Three planets carry the torque of a small 4:1 gear stage from an 18-tooth steel sun to a fixed 54-tooth steel ring, both of module 0.5 with a 20° pressure angle. Each planet turns on a hardened 3 mm pin that stands 9 mm from the sun's axis, between the carrier's face and a fixed plate 6.5 mm away; sun and ring teeth lie from 0.2 to 6.2 mm from the carrier's face. The sun brings a rated 0.36 N m at low speed, the planets reach 1,560 rpm on their pins in light running, grease is applied once for life, and 900 gears are needed a year.

The centre distance and the two mating gears leave 18 teeth and a 10 mm tip diameter. At a 20° pressure angle, 18 teeth need no undercut.

The sun's 0.36 N m at 4.5 mm radius is 80 N, or 27 N for each planet. The pin then carries 53 N, which is 53 / (3 × 6) = 3 MPa in the bore. Phosphor bronze can run on the hardened pin at that pressure without a separate bush, and it also suits the steel teeth.

A width of 6 mm matches the mating gears and leaves 0.5 mm of end float. The blank is turned from bar and its bore reamed to 3.04 mm. The teeth are hobbed on that bore, so that they run true to it. They are cut 0.025 mm thin for play, and their ends are chamfered by 0.4 mm so that the gear slides into mesh.

The part in build123d (millimetres):

```python
"""Planet gear; z runs from its end at the fixed plate to its end at the carrier, where the bore has its lead-in."""

from math import acos, cos, degrees, pi, radians, sin, tan
from build123d import *

LEAD_IN = 0.4  # chamfer at one end of the bore and both ends of the teeth
DOWEL_D = 3
PRESSURE_ANGLE = 20
STAGE_MODULE = 0.5
PLANET_TEETH = 18
GEAR_W = 6
GEAR_FLOAT = 0.2
GEAR_BACKLASH = 0.025
PLANET_PLAY = 0.04
DOWN = (Align.CENTER, Align.CENTER, Align.MAX)


def seat(d, depth):
    """A bore with its lead-in."""
    Cylinder(d / 2, depth, align=DOWN, mode=Mode.SUBTRACT)
    Cone(d / 2, d / 2 + LEAD_IN, LEAD_IN, align=DOWN, mode=Mode.SUBTRACT)


def half_section(*points):
    """The outline of a turned piece, from (diameter, z) corners."""
    with BuildSketch(Plane.XZ) as outline:
        with BuildLine():
            Polyline(*[(d / 2, z) for d, z in points], close=True)
        make_face()
    return outline.sketch


def polar(r, angle):
    return r * cos(radians(angle)), r * sin(radians(angle))


def gear_outline(teeth, root, tip, play):
    """Involute teeth of the planetary stage between two radii, the first on +X, each thinner by play."""
    pitch_r = STAGE_MODULE * teeth / 2
    base = pitch_r * cos(radians(PRESSURE_ANGLE))
    involute = lambda r: tan(acos(base / r)) - acos(base / r)
    half = lambda r: degrees((pi * STAGE_MODULE / 2 - play) / (2 * pitch_r) + involute(pitch_r) - involute(max(r, base)))
    start = max(root, base)
    flank = [polar(r, half(r)) for r in (root - STAGE_MODULE, start, (2 * start + tip) / 3, tip)]
    other = [(x, -y) for x, y in flank]
    with BuildSketch() as tooth:
        with BuildLine():
            ThreePointArc(*flank[1:])
            RadiusArc(flank[-1], other[-1], tip)
            ThreePointArc(*other[:0:-1])
            Polyline(other[1], other[0], flank[0], flank[1])
        make_face()
    with BuildSketch() as outline:
        Circle(root)
        with PolarLocations(0, teeth):
            add(tooth.sketch)
    return outline.sketch


def gear_blank_profile(d):
    """(diameter, z) from the top down."""
    return [(d - 2 * LEAD_IN, GEAR_W), (d, GEAR_W - LEAD_IN), (d, LEAD_IN), (d - 2 * LEAD_IN, 0)]


def pinion(teeth):
    """Without its bore; the ends of the teeth are chamfered, to slide into mesh."""
    tip = STAGE_MODULE * (teeth / 2 + 1)
    with BuildPart() as gear:
        extrude(gear_outline(teeth, tip - 2.25 * STAGE_MODULE, tip + GEAR_FLOAT / 2, GEAR_BACKLASH), GEAR_W)
        revolve(half_section((0, GEAR_W), *gear_blank_profile(2 * tip), (0, 0)), Axis.Z, mode=Mode.INTERSECT)
    return gear.part


with BuildPart() as planet:
    add(pinion(PLANET_TEETH))
    with Locations((0, 0, GEAR_W)):
        seat(DOWEL_D + PLANET_PLAY, GEAR_W)

result = planet.part
```
